The wet bearings of a thruster's hub lie behind an opening in the hub's end. Sand and fishing line must be kept out of it.
- The hub's end face turns at up to 710 rpm. Its opening is 44 mm across.
- A fixed collar stands in the opening. Its nose is 31 mm across, with a groove 30.4 mm in diameter and 2.7 mm wide, right against a disc of 56 mm.
- That disc's face is 3 mm from the turning face.
- The piece stays on the collar when this is taken off, and goes on without tools.
- A touch must not score the hub.
- Sea water, for months. 60 a year.

A flat ring fixed to the collar covers the opening, so nothing has to seal against a turning part. At the bore it is 2.6 mm thick, to suit the groove. That thickness all over would leave 0.4 mm to the hub's face: too little for coarse sand, but finer sand would pass, and so would much fishing line, which is often only 0.2 to 0.4 mm thick. So from 32 mm diameter outward, clear of the nose, the face toward the hub is raised by 0.2 mm, to 2.8 mm thick. That leaves 0.1 to 0.2 mm, as the ring has 0.1 mm of play in its groove. Sand and line finer than that can still reach the bearings.

Acetal fits the job. It takes up hardly any water, doesn't corrode, and rubs harmlessly if the hub touches it. It also stands the stretch of snapping on. The bore is 30.4 mm and has to pass a 31 mm nose, a stretch of 2 %. A 0.5 mm chamfer on the leading edge of the bore starts it.

Uncut, though, the ring would be too stiff to go on by hand. Stretched by 2 %, it would grip the nose with about 5 kN, and at a friction of 0.2 it would take some 1 kN to slide. So it has one radial saw cut, 0.2 mm wide, from bore to rim. About 45 N at the cut springs it open by 3 mm, which clears the nose all round, and it closes into the groove behind. Where the cut meets the gap to the hub there is a little more room, and sand and line up to 0.25 mm thick can pass along it.

At 57 mm the ring overlaps the 44 mm opening by 6.5 mm all round, and the collar's disc backs it nearly to the rim. It is turned and parted off from bar, then sawn through on one side; a mould would never pay at 60 a year.

The model, in build123d:

```python
"""Shield."""

from build123d import *

edge = 0.5
spindle_shoulder = 31
shield_d, shield_t = 57, 2.6
shield_seat = spindle_shoulder - 0.6
raised_d, raised_h = 32, 0.2  # from this diameter outward the face stands closer to the hub
saw_cut = 0.2  # lets the ring spring open over the collar's nose


def half_section(*corners):
    """Corners are (diameter, z). A third number chamfers that corner; a negative one rounds it."""
    with BuildSketch(Plane.XZ) as section:
        Polygon(*[(c[0] / 2, c[1]) for c in corners], align=None)
        for d, z, size in (c for c in corners if len(c) == 3):
            corner = section.vertices().sort_by_distance((d / 2, z, 0))[0]
            chamfer(corner, size) if size > 0 else fillet(corner, -size)
    return section.sketch


with BuildPart() as shield:
    revolve(half_section((shield_seat, 0), (raised_d, 0), (raised_d, -raised_h), (shield_d, -raised_h), (shield_d, shield_t, 0.3), (shield_seat, shield_t, edge)), Axis.Z)
    Box(shield_d, saw_cut, 3 * shield_t, align=(Align.MIN, Align.CENTER, Align.CENTER), mode=Mode.SUBTRACT)

result = shield.part
```
